In a robot joint's safety brake, a light plate rises by 3 mm when power fails and lifts two pins into the path of a toothed wheel.

What it meets, from the shaft's axis:

- four 6 mm guide pins at radius 24 mm, at 45° and every 90° on; the plate slides on them
- a spring round each guide pin, 6.34 mm inside and 7.1 mm outside, pushing the plate up
- two catch pins with 6 mm feet, riveted in at radius 23.95 mm, at 90° and 270°
- a turning hub, 35 mm across, which the raised plate surrounds
- two lever toes that press it down at x = ±29 to 30.5 mm

The springs give as little as 1.4 N together. A catch at speed strikes each catch pin with 4 kN, 2.5 mm above the plate. Yearly need: 3,000.

The blow sets the material and the springs set the weight. Each catch pin presses its hole with 4,000 N / (6 × 3 mm) = 222 MPa, and also tries to tip over in it. Mild steel would let the holes open, so the plate is laser cut from 3 mm wear steel of 450 HB and drilled. It weighs 52 g, about 0.5 N, which the weakest springs still lift.

It is a plain flat ring. The 36.4 mm bore clears the hub by 0.7 mm a side. The outer edge, 66 mm across, runs 2.5 mm past the lever's toes.

The guide holes are 6.2 mm: enough play to slide freely, yet smaller than the springs' inside, so the springs bear on the plate and cannot enter. Four guide pins share the blow at about 2 kN each. The narrowest metal, between holes and bore, is 2.7 mm; the tipping of the catch pins there is still to be tested.

The model, in build123d:

```python
"""Large sliding plate."""

from collections import namedtuple
from math import cos, pi, radians, sin, tan
from types import SimpleNamespace
from build123d import *

Wave = namedtuple("Wave", "width strip waves free")  # a wave spring washer
LARGE = SimpleNamespace(
    name="Large", gear="size 25, high torque, mean 140 Nm, peak 204 Nm", rated=132, peak=180, speed=180, motor="1.7 Nm 3100 rpm, with thermistor",
    phase_amps=14.5, phase_wire="AWG14", trunk_amps=4, trunk_wire="AWG20", data_wire="AWG26",
    mouth=20, mouth_r=59, barrel_r=62, chamber_r=58, rim=123, top=151,  # housing and cap
    port_z=82, port_y=64, port_r=58, port_floor=52, collar=10, spigot_r=54, dowel_r=48, screw=4, collar_screw=10, collar_count=12,
    ring_r=43, flex_r=31.5, ring_top=24, roller_top=42, brim_top=45, gear_top=49, gear_r=55,  # strain wave gear
    output_circle=38.5, output_seat=5, output_screw=25, gear_circle=51, gear_screw=35, flange_seal=65, plate_seal=91, cord=1.5,
    bearing="6807", journal=35, bearing_d=47, front_bearing=6, rear_bearing=36, seal_d=47, seal_w=5,
    bearing_wave=Wave(2.5, 0.4, 4, 3.5),  # 43 N at 700 MPa
    shaft_bore=25, tube_boss=(27, 22), cam_seat=37, cam_top=28, shoulder_d=39, rotor_seat=33, brake_seat=30, flat=14, clip_groove=28.6, clip=1.5,
    stator_r=44.5, air_r=26.5, stack=(54.5, 77.5), winding=4, deck=88.5, lead_r=42.5, lead_pitch=2.5, lead_hole=10,
    disc_r=38, window_r=29, slider_r=33, guide_r=24, ratchet_r=19.5, lever_x=29, solenoid_y=33, pivot_y=45, ratchet_slip="8 to 16",
    brake_wave=Wave(6, 0.7, 4, 4.1),  # 210 N, so it slips at 2.4 Nm, 1.8 times what gravity asks of J2
    read_head="iC-MU", pole_pairs=64, pole_width=1.28,
    tube_d=22, tube_wall=1.5, neck_play=0.22, post_r=49, board_r=55, board_flat=41, teeth=56,
    tie_r=16, tube_plug_r=38, port_plug=(-22, 34), blades=(-27, 3), lengths=dict(motor=58, thermistor=60, brake=24, tube=29, port=40, tube_coax=55, port_coax=55),
    grams=dict(cam=140, flexspline=170, ring=250, inner=330, outer=420, stator=630, rotor=220, bearing=14))
SMALL = SimpleNamespace(
    name="Small", gear="size 17, mean 39 Nm, peak 54 Nm", rated=39, peak=54, speed=225, motor="0.5 Nm 3800 rpm",
    phase_amps=5, phase_wire="AWG20", trunk_amps=2.1, trunk_wire="AWG22", data_wire="AWG28",
    mouth=14, mouth_r=44, barrel_r=46, chamber_r=42.5, rim=91, top=122,
    port_z=60, port_y=46, port_r=43, port_floor=38, collar=8, spigot_r=39.5, dowel_r=35, screw=3, collar_screw=8, collar_count=8,
    ring_r=30.5, flex_r=22, ring_top=20, roller_top=33, brim_top=35, gear_top=38, gear_r=40,
    output_circle=27, output_seat=4, output_screw=20, gear_circle=37, gear_screw=25, flange_seal=46, plate_seal=65, cord=1,
    bearing="6804", journal=20, bearing_d=32, front_bearing=5, rear_bearing=26, seal_d=30, seal_w=4,
    bearing_wave=Wave(2.5, 0.4, 3, 3),  # 34 N at 640 MPa
    shaft_bore=14.5, tube_boss=(15.5, 16), cam_seat=22, cam_top=23, shoulder_d=23.5, rotor_seat=19, brake_seat=18, flat=8.4, clip_groove=17, clip=1.2,
    stator_r=32, air_r=18.5, stack=(43, 54), winding=3.5, deck=64.5, lead_r=31.5, lead_pitch=1.5, lead_hole=8,
    disc_r=28, window_r=21.5, slider_r=25, guide_r=17, ratchet_r=12.5, lever_x=21.5, solenoid_y=23.5, pivot_y=32, ratchet_slip="3 to 6",
    brake_wave=Wave(4.5, 0.4, 4, 4.5),  # 90 N: slips at 0.75 Nm; 0.3 of wear or scatter changes that by an eighth
    read_head="iC-MU150", pole_pairs=32, pole_width=1.5,
    tube_d=13, tube_wall=1, neck_play=0.16, post_r=35, board_r=40, board_flat=28, teeth=40,
    tie_r=12, tube_plug_r=26, port_plug=(-15, 23), blades=(-19, 4), lengths=dict(motor=53, brake=24, tube=20, port=22, tube_coax=50, port_coax=45),
    grams=dict(cam=50, flexspline=65, ring=120, inner=125, outer=175, stator=210, rotor=60, bearing=9))
WAVE_HEIGHT = 2  # all wave springs work at one height
BEARING_WIDTH = 7
FIRST_POST, POSTS = 18, (8, 7, 6, 15)  # under the encoder board; under the driver board, under the gear bridge, over the position board, and beside it
BOARD = 1.6
READ_HEAD, READ_GAP, TRACK_PITCH = 0.9, 0.4, 3.6  # the motor encoder: height of its chip, air over the ring, from master track to nonius track
GEAR_MODULE = 0.5
GEAR_HUB = 3
GEAR_KEY = 3
GEAR_BRIDGE = 3
DISC = 2
RESILIENT = WAVE_HEIGHT
PRELOAD = 2
SLIDER = 3
RATCHET = 2
SLIDER_Z = 2.5
BRAKE_LIFT = 3
RATCHET_Z = 10
RATCHET_HUB = (2.5, 6)
CATCH_GAP = 0.7
Pin = namedtuple("Pin", "foot_d foot shank_d shank head_d")
RIVET_PLAY = 0.1
GUIDE_PIN, GUIDE_PLAY = Pin(5, DISC, 6, RESILIENT + SLIDER_Z + SLIDER + BRAKE_LIFT, 7.5), 0.2
CATCH_PIN = Pin(6, SLIDER, 7.5, RATCHET_Z - SLIDER_Z - SLIDER - 1, 0)
for s in (LARGE, SMALL):
    s.band_r = s.mouth_r + s.collar / 4
    s.boss_top = s.front_bearing + BEARING_WIDTH
    s.encoder_board = s.deck + PRELOAD + FIRST_POST
    s.driver_board = s.encoder_board + BOARD + POSTS[0]
    s.position_board = s.driver_board + BOARD + POSTS[1] + GEAR_BRIDGE
    s.shaft_top = s.encoder_board - READ_HEAD - READ_GAP
    s.tube = (1, s.driver_board + BOARD + GEAR_HUB + GEAR_KEY)
    s.tube_mouth = s.position_board + BOARD
    s.gear_centres = s.teeth * GEAR_MODULE
    s.header_x = s.board_r - 4.5
    s.lead_way = s.disc_r + 1 + s.lead_hole / 2  # a wall keeps the leads off the brake disc
    s.ball_bearing = (s.journal, s.bearing_d, BEARING_WIDTH)
    s.ratchet_seat = s.deck + RATCHET_Z + RATCHET - RATCHET_HUB[1]
    s.coax_sockets = (s.tube_d / 2 + 8, 8.5)
    s.catch_r = s.ratchet_r + CATCH_GAP + CATCH_PIN.shank_d / 2
    s.master_track = s.pole_pairs * s.pole_width / pi
    s.encoder_r = round(s.master_track + TRACK_PITCH / 2)
PITCH = {2: 0.4, 3: 0.5, 4: 0.7, 5: 0.8, 6: 1, 8: 1.25, 10: 1.5}
UP = (0, 0, 1)
Bore = namedtuple("Bore", "at along d depth thread kind sink pitch", defaults=(0, "drill", 0, 0))


def polar(r, angle):
    return r * cos(radians(angle)), r * sin(radians(angle))


def circle_of(r, count, start=0):
    return [polar(r, start + 360 * k / count) for k in range(count)]


def outline(points, plane=Plane.XY):
    return plane * Face(Wire.make_polygon([(*p, 0) for p in points]))


def turn(profile, mode=Mode.ADD):
    """Revolves (r, z) points about Z."""
    revolve(outline(profile, Plane.XZ), Axis.Z, mode=mode)


def ring(inner_r, outer_r, z0, z1):
    return [(inner_r, z0), (outer_r, z0), (outer_r, z1), (inner_r, z1)]


def tap_drill(hole):
    return round((hole.d - (hole.pitch or PITCH[hole.d])) * 10 + 0.01) / 10


def drill(holes):
    """Takes the holes out of the part being built."""
    cutters = []
    for h in holes:
        r = tap_drill(h) / 2 if h.thread else h.d / 2
        mouth = [(h.sink / 2, 0), (h.d / 2, (h.sink - h.d) / 2)] if h.sink else [(h.d / 2, 0)]
        step = [(h.d / 2, h.thread), (r, h.thread)] if h.thread else []
        point = 0 if h.kind == "flat" else r * tan(radians(31))
        cutter = Solid.revolve(outline([(0, 0), *mouth, *step, (r, h.depth), (0, h.depth + point)], Plane.XZ), 360, Axis.Z)
        cutters.append(Plane(h.at, z_dir=h.along) * cutter)
    add(cutters, mode=Mode.SUBTRACT)


def guide_pins(s):
    return circle_of(s.guide_r, 4, 45)


def catch_pins(s):
    """Two teeth meet two opposite pins, so that a blow neither tilts nor shifts the sliding plate."""
    return circle_of(s.catch_r, 2, 90)


def sliding_plate_holes(s):
    return [Bore((x, y, 0), UP, d, SLIDER + 0.5) for spots, d in ((guide_pins(s), GUIDE_PIN.shank_d + GUIDE_PLAY), (catch_pins(s), CATCH_PIN.foot_d + RIVET_PLAY)) for x, y in spots]


s = LARGE

with BuildPart() as plate:
    turn(ring(s.brake_seat / 2 + RATCHET_HUB[0] + 0.7, s.slider_r, 0, SLIDER))
    drill(sliding_plate_holes(s))

result = plate.part
```
